The rod of a robot's counterbalance cylinder is always in tension, with up to 54 kN, and strokes 231 mm through a guide bush of 36.02 mm bore, two 36 mm rod seals and a wiper. A piston with an M24 × 2 thread, 31 mm deep, and a 25 mm O-ring recess, 4 mm deep, sits at one end; an eye with the same thread, 32 mm deep, sits at the other, and their faces are 385 mm apart. The cylinder's head is slid on from the eye's end before the eye is fitted; there is dust outside and oil inside, for 1,500 robots a year.

Because the rod never pushes, buckling plays no part, and the ends decide its strength. The smallest section is the 21 mm neck beside each thread: 54,000 / 346 mm² = 156 MPa, moderate for 42CrMo4.

It starts as ground bar and is threaded M24 × 2 at both ends. The body is ground to 35.92 mm and hard chromed 0.02 mm thick to 35.96 mm, which leaves 0.06 mm of play in the guide. Chrome gives the seals a hard, smooth track and resists rust. The threads are masked from it.

Each end has a square shoulder against which piston or eye is tightened. At the piston, the neck also leaves the space for the O-ring.

At the eye's end the body tapers to 33 mm over 4 mm. The head comes on from there, and without the taper the sharp shoulder would cut the seals' lips.

CAD program (build123d, mm):

```python
"""Piston rod."""

import math
from collections import namedtuple
from build123d import *

Turned = namedtuple("Turned", "start outside inside tapers", defaults=((), ()))
Taper = namedtuple("Taper", "step side d length")


def polar(radius, angle, centre=(0, 0)):
    return (centre[0] + radius * math.cos(math.radians(angle)), centre[1] + radius * math.sin(math.radians(angle)))


SHOULDER = (350, 675)
LEAD = 0.5
PIVOT = (-450, 605)
ROD_PIN = (-205, 0)
ROD_REACH = (SHOULDER[0] + ROD_PIN[0] - PIVOT[0], SHOULDER[1] + ROD_PIN[1] - PIVOT[1])
ROD_LENGTH = math.hypot(*ROD_REACH)
ROD_TANG = 84
ROD_PLATED = 35.96
CHROME = 0.02
ROD_SHOULDER = ROD_LENGTH - ROD_TANG
PISTON_ROD = Turned(97, ((24, 126), (21, 130), (ROD_PLATED - 2 * CHROME, ROD_SHOULDER), (21, ROD_SHOULDER + 4), (24, ROD_SHOULDER + 29)), (), (Taper(2, 1, 33, 4),))


def point(axis, level, at=(0, 0)):
    xyz = list(at[:2])
    xyz.insert("XYZ".index(axis), level)
    return Vector(*xyz)


def spot(way, level, at=(0, 0)):
    """The plane at a level, whose normal points that way."""
    return Plane(point(way[1], level, at), x_dir=(0, 1, 0) if way[1] == "X" else (1, 0, 0), z_dir=point(way[1], int(way[0] + "1")))


def around(circles):
    """A sketch that runs anticlockwise round circles (u, v, radius) on their common tangents; a negative radius is a hollow."""
    runs = []
    for (u0, v0, r0), (u1, v1, r1) in zip(circles, [*circles[1:], circles[0]]):
        out = math.degrees(math.atan2(v1 - v0, u1 - u0) - math.acos((r0 - r1) / math.hypot(u1 - u0, v1 - v0)))
        runs.append((polar(r0, out, (u0, v0)), polar(r1, out, (u1, v1)), polar(1, out + 90)))
    with BuildSketch() as sketch:
        with BuildLine():
            for (start, end, way), (onward, _, _) in zip(runs, [*runs[1:], runs[0]]):
                Line(start, end)
                if math.dist(end, onward) > 1e-6:
                    TangentArc(end, onward, tangent=way)
        make_face()
    return sketch.sketch


def outline(corners):
    """A sketch through corners (u, v), or (u, v, radius) where they are rounded."""
    if sum(a[0] * b[1] - a[1] * b[0] for a, b in zip(corners, [*corners[1:], corners[0]])) < 0:
        corners = corners[::-1]
    circles = []
    for before, (u, v, *radius), after in zip([corners[-1], *corners], corners, [*corners[1:], corners[0]]):
        into = math.atan2(v - before[1], u - before[0])
        turn = math.remainder(math.atan2(after[1] - v, after[0] - u) - into, math.tau)
        r = math.copysign(sum(radius), turn)
        if abs(turn) > 1e-9:
            circles.append((*polar(r / math.cos(turn / 2), math.degrees(into + turn / 2) + 90, (u, v)), r))
    return around(circles)


def spun(axis, profile, at=(0, 0)):
    """A profile of corners (radius, level) revolved about an axis."""
    with BuildPart() as part:
        revolve(Plane.XZ * outline(profile), Axis.Z)
    return spot("+" + axis, 0, at) * part.part


def stepped(start, steps, side, chamfer=LEAD):
    """The corners (radius, z) along the outside (side 1) or the inside (-1) of a turned piece, with its edges chamfered."""
    corners, radii = [], [-side * math.inf, *(d / 2 for d, _ in steps), -side * math.inf]
    for k, (d, end) in enumerate(steps):
        r = d / 2
        first, last = (chamfer * (r > 6 and side * (r - other) > 1.5 * chamfer) for other in (radii[k], radii[k + 2]))
        corners += [(r - side * first, start), (r, start + first)][not first:] + [(r, end - last), (r - side * last, end)][not last:]
        start = end
    return corners


def turned(shape):
    inside = shape.inside or ((0, shape.outside[-1][1]),)
    return spun("Z", stepped(shape.start, shape.outside, 1) + stepped(shape.start, inside, -1)[::-1])


def step_of(shape, step, inside=False):
    """The diameter, start and end of one step of a turned piece."""
    steps = shape.inside if inside else shape.outside
    return steps[step][0], steps[step - 1][1] if step else shape.start, steps[step][1]


def cut_tapers(shape):
    for taper in shape.tapers:
        d, *ends = step_of(shape, taper.step)
        z, rise = ends[taper.side > 0], (d - taper.d) / 2
        add(spun("Z", [(taper.d / 2, z), (d / 2 + 0.1 * rise, z), (d / 2 + 0.1 * rise, z - 1.1 * taper.side * taper.length)]), mode=Mode.SUBTRACT)


with BuildPart() as part:
    add(turned(PISTON_ROD))
    cut_tapers(PISTON_ROD)

result = part.part
```
